A ladle hangs on a horizontal shaft that turns in a sleeve. This cap closes the sleeve on the ladle's side, a few hundred millimetres from liquid iron.

Measured from the sleeve's end face:

- Sleeve: 108 mm outside, 85 mm bore, six M6 tapped holes on a 96 mm circle.
- Tapered bearing: its 85 mm cup slides in the bore, back face 3.5 mm inside. The cap locates the cup and takes about 5 kN of outward thrust, but must not touch the inner ring or rollers.
- A shim, 0.5 mm nominal, goes between cap and sleeve to set the bearing.
- Shaft: 58 mm where it passes through.
- Seal: 58 × 72 × 8 mm, carried in the cap and shaded from the ladle's direct heat.

60 a year.

Cup, seal and shaft share one axis, so the cap is turned from S355 and then drilled.

A spigot 4 mm long reaches through the 0.5 mm shim and meets the cup 3.5 mm inside. It is bored to 78 mm, so only its 3.5 mm wide ring bears, on the cup alone. The thrust of 5 kN is about 0.8 kN for each M6 screw.

The seal goes in from the back, into a 72 mm seat through the 8 mm flange. In front of it stands a steel lip, 6 mm thick and bored to 59 mm. That leaves half a millimetre round the shaft and hides the rubber from the iron's glare.

The countersunk screws set both diameters. Their heads reach from 41.3 to 54.7 mm off the axis, so the flange is 112 mm across, a little more than the sleeve, and the lip's boss stays at 80 mm.

CAD program (build123d, mm):

```python
"""Front cap. z = 0 is the flange's back face, which lies on the shim, 0.5 mm outside the sleeve's end face; z points toward the ladle."""

from math import cos, radians, sin
from build123d import *

EDGE = 1
RUNNING = 0.05
CLEAR = {5: 5.5, 6: 6.6, 8: 9, 10: 11, 12: 13.5, 16: 17.5}
CAP_SCREW_R = 48
TILT_BEARING, TILT_SEAL = (60, 85, 17, 14), (58, 72, 8)  # 32912 and DIN 3760
CAP_SPIGOT = 4
CAP_RELIEF_D = 78
CAP_D, CAP_T, CAP_HUB_D, CAP_HUB_L = 112, 8, 80, 6


def outline(points, radii=None):
    """A closed sketch through the points; radii rounds the corners named by their number."""
    face = Face(Wire.make_polygon(points))
    for k, radius in (radii or {}).items():
        face = face.fillet_2d(radius, [min(face.vertices(), key=lambda v: (Vector(v) - Vector(points[k])).length)])
    return face if face.normal_at().Z > 0 else -face


def half_section(outside, inside=None, edge=EDGE, own=None):
    """Half the section of a turned piece. Both lists hold (diameter, from z, to z); every outer corner is chamfered.
    own gives a corner, as (diameter, z), a size of its own: an outer one its chamfer, an inner one its radius."""
    inside, own = inside or [(0, outside[0][1], outside[-1][2])], own or {}
    names = [(d, z) for d, *ends in outside for z in ends] + [(d, z) for d, *ends in inside for z in ends][::-1]
    corners, points, radii = [Vector(d / 2, z) for d, z in names], [], {}
    for name, before, here, after in zip(names, corners[-1:] + corners, corners, corners[1:] + corners[:1]):
        a, b = before - here, after - here
        size = own.get(name, min(edge, 0.4 * a.length, 0.4 * b.length))
        if size and here.X and b.cross(a).Z > 0:
            points += [here + a.normalized() * size, here + b.normalized() * size]
        else:
            if own.get(name):
                radii[len(points)] = size
            points.append(here)
    return Plane.XZ * outline(points, radii)


def circle_of(count, radius, start=0):
    return [(radius * cos(radians(start + 360 * k / count)), radius * sin(radians(start + 360 * k / count))) for k in range(count)]


CAP_SCREWS = circle_of(6, CAP_SCREW_R)
outside = [(CAP_D, 0, CAP_T), (CAP_HUB_D, CAP_T, CAP_T + CAP_HUB_L)]

shaft, seat, width = TILT_SEAL
with BuildPart() as part:
    revolve(half_section([(TILT_BEARING[1] - RUNNING, -CAP_SPIGOT, 0), *outside], [(CAP_RELIEF_D, -CAP_SPIGOT, 0), (seat, 0, width), (shaft + 1, width, outside[-1][2])], 0.5), Axis.Z)
    with Locations(*[(x, y, outside[0][2]) for x, y in CAP_SCREWS]):
        CounterSinkHole(CLEAR[6] / 2, 6.72, counter_sink_angle=90)

result = part.part
```
